Cross walls close both ends of the battery bay in a field robot's belly and keep its section in shape. The rear one also holds a winch. Make both alike; four a year.

Datum: robot's middle, z from the ground.
- The belly is folded 3 mm sheet: floor top at z 275, inner half-width 160 mm there, sides leaning out 15° to z 450, then upright at 207 mm. Its folds have a 4 mm inner radius. Welded all round.
- Decks lie on top at z 600; a 24 x 12 mm threaded bar is welded along the wall's upper edge.
- Winch: foot 200 x 96 mm, four M8 at x ±85, z 470 and 540. Its rope pulls with up to 3.5 kN, away from the wall and 16 to 41° downward, from the top of a 70 mm drum, at x 24 on the right; the drum's axis is 65 mm behind the wall at z 505.
- Also welded to the outer faces: on both walls an 8 mm cross plate over the full width, z 392 to 400, which brings in the wheels' moment from the struts; on the front wall a 40 mm square antenna post, in the middle, from z 450 up.

The wall's outline is the inside of the belly, less 0.5 to 0.6 mm along the sides, to let it drop in from above and still leave a gap that a weld bridges. A folded belly is easily 0.5 mm out on a side; with a gap of only 0.1 to 0.2 mm the wall would jam between the leaning sides. Its lower corners have a radius of 10 mm and clear the 4 mm folds.

I take 5 mm S235, laser cut and left flat. The rope pulls mainly square to the wall, the direction in which sheet is weakest. It leaves the drum's top and so tips the winch about its foot's lower edge; the two upper screws hold it with up to 4.8 kN together and, as the rope runs 24 mm right of the middle, the right one takes 3.1 kN of that. They sit 48 mm below the threaded bar, which takes some 2.8 kN, 1.8 kN of it on the right: 1.8 kN x 48 mm bends a strip of wall 133 mm wide, from the middle to 48 mm beyond the screw, with about 155 MPa, two thirds of the yield of S235. Welds hold the other three edges, so no folded rib is needed. The struts' cross plate loads the wall in its own plane, where it is stiff; when the wheels drive or brake it also pushes and pulls square to the wall, but it is welded to the belly's sides too, and they take that. The wall's give under full rope pull should be measured on the first frame.

Four 9 mm holes take the winch's M8 screws. The front wall gets them too, because one drawing and one cut file for four pieces a year is worth more than four holes saved. Powder coated with the frame.

The model, in FreeCAD:

```python
"""Bulkhead. x runs from the robot's middle and z from the ground, but y from the middle of the wall's own thickness."""

import math
import FreeCAD as App
import Part
from FreeCAD import Vector

CLEAR = {3: 3.4, 4: 4.5, 5: 5.5, 6: 6.6, 8: 9, 10: 11, 12: 13.5}
FORE = Vector(0, 1, 0)


def grid(dx, dy, x=0, y=0):
    return [(x + a * dx / 2, y + b * dy / 2) for a in (-1, 1) for b in (-1, 1)]


def tan(degrees):
    return math.tan(math.radians(degrees))


TUB_Z = 272
TUB_T = 3
TUB_HALF = 162.5
LEAN = 15
KNEE_Z = 450
DECK_Z = 600
BULKHEAD_T = 5


def tub_x(z):
    """Half the width of the tub's sloping sides."""
    return TUB_HALF + (z - TUB_Z) * tan(LEAN)


TUB_SIDE = tub_x(KNEE_Z)
WINCH_AT = (0, -505, 505)
WINCH_BOLTS = grid(170, 70)


def mirrored(half):
    return [*half, *[(-p[0], *p[1:]) for p in reversed(half)]]


inside = TUB_T / math.cos(math.radians(LEAN)) + 0.5  # the gap takes up the error of the folded belly
low = TUB_Z + TUB_T
half = [(tub_x(low) - inside, low, 10), (TUB_SIDE - inside, KNEE_Z, 20), (TUB_SIDE - inside, DECK_Z, 3)]
points = [Vector(x, -BULKHEAD_T / 2, z) for x, z, r in mirrored(half)]
wall = Part.Face(Part.makePolygon(points + points[:1])).extrude(FORE * BULKHEAD_T)

# each height has a pair of corners, rounded by the point's third number
for x, z, r in half:
    corners = [e for e in wall.Edges
               if abs(e.Length - BULKHEAD_T) < 1e-4 and abs(e.CenterOfMass.z - z) < 1e-4]
    wall = wall.makeFillet(r, corners)

bolts = [Part.makeCylinder(CLEAR[8] / 2, BULKHEAD_T, Vector(x, -BULKHEAD_T / 2, WINCH_AT[2] + z), FORE)
         for x, z in WINCH_BOLTS]
wall = wall.cut(bolts)

result = wall
Part.show(result)
```
